A service robot stands on a square floor plate with a post at each corner. The plate's four edges need stiffening between the posts.

- Datum: the middle of an edge member, on the plate's upper face.
- The posts are 30 mm square, on the member's centre line; their facing sides are 340 mm apart.
- The plate is 6 mm thick, with 6.6 mm holes on the centre line at ±110 mm. Screws come from below.
- Batteries and converters load each edge with about 50 N; allow 150 N for jolts.
- On two of the four, a side cover is held by pads of 50 x 20 mm on the outer face, centred at ±120 mm and 15 mm up.
- Dry indoor use. Eight a year.

The edge needs depth, a flat outer face and threads over two holes. A length of 30 x 30 mm slotted profile in 6063-T6 gives all three, and only has to be sawn.

It is cut to 340 mm, the space between the posts. Slot nuts take the M6 screws anywhere along the lower slot, so the rail needs no drilling. The plate holds it at both screws, so its ends stay plain and its core untapped.

The section's second moment is about 32,000 mm⁴; a 30 mm strip of the 6 mm plate has 540 mm⁴. With 150 N spread over 340 mm, the rail sags 5/384 × 150 × 340³ / (70,000 × 32,000) = 0.03 mm. The 30 mm face takes the 20 mm pads, which bridge the slot.

The part in build123d (millimetres):

```python
"""Sill rail. It runs along z from one end, with the origin on its axis; the brief's datum lies at half its length, on the face that is laid on the plate."""

from build123d import *

SIDES = (-1, 1)
PROFILE = 30
PROFILE_R = 2
SLOT_MOUTH, SLOT_LIP, SLOT_INSIDE, SLOT_DEPTH = 8.2, 2.2, 16.5, 9
CORE_D = 6.8  # tap drill for M8
VOID_D, VOID_AT = 3.5, 11.6
BASE = 400
RAIL = BASE - 2 * PROFILE


def corners(length, width, x=0, y=0):
    return [(x + i * length / 2, y + j * width / 2) for i in SIDES for j in SIDES]


def profile_section():
    half, mouth, inside, core = PROFILE / 2, SLOT_MOUTH / 2, SLOT_INSIDE / 2, PROFILE / 2 - SLOT_DEPTH
    slot = [(mouth, half), (mouth, half - SLOT_LIP), (inside, half - SLOT_LIP), (inside, core + 4), (inside - 4, core)]
    with BuildSketch() as section:
        RectangleRounded(PROFILE, PROFILE, PROFILE_R)
        with PolarLocations(0, 4):
            Polygon(*slot[::-1], *[(-x, y) for x, y in slot], align=None, mode=Mode.SUBTRACT)
        Circle(CORE_D / 2, mode=Mode.SUBTRACT)
        with Locations(*corners(2 * VOID_AT, 2 * VOID_AT)):
            Circle(VOID_D / 2, mode=Mode.SUBTRACT)
    return section.sketch


with BuildPart() as rail:
    extrude(profile_section(), RAIL)

result = rail.part
```
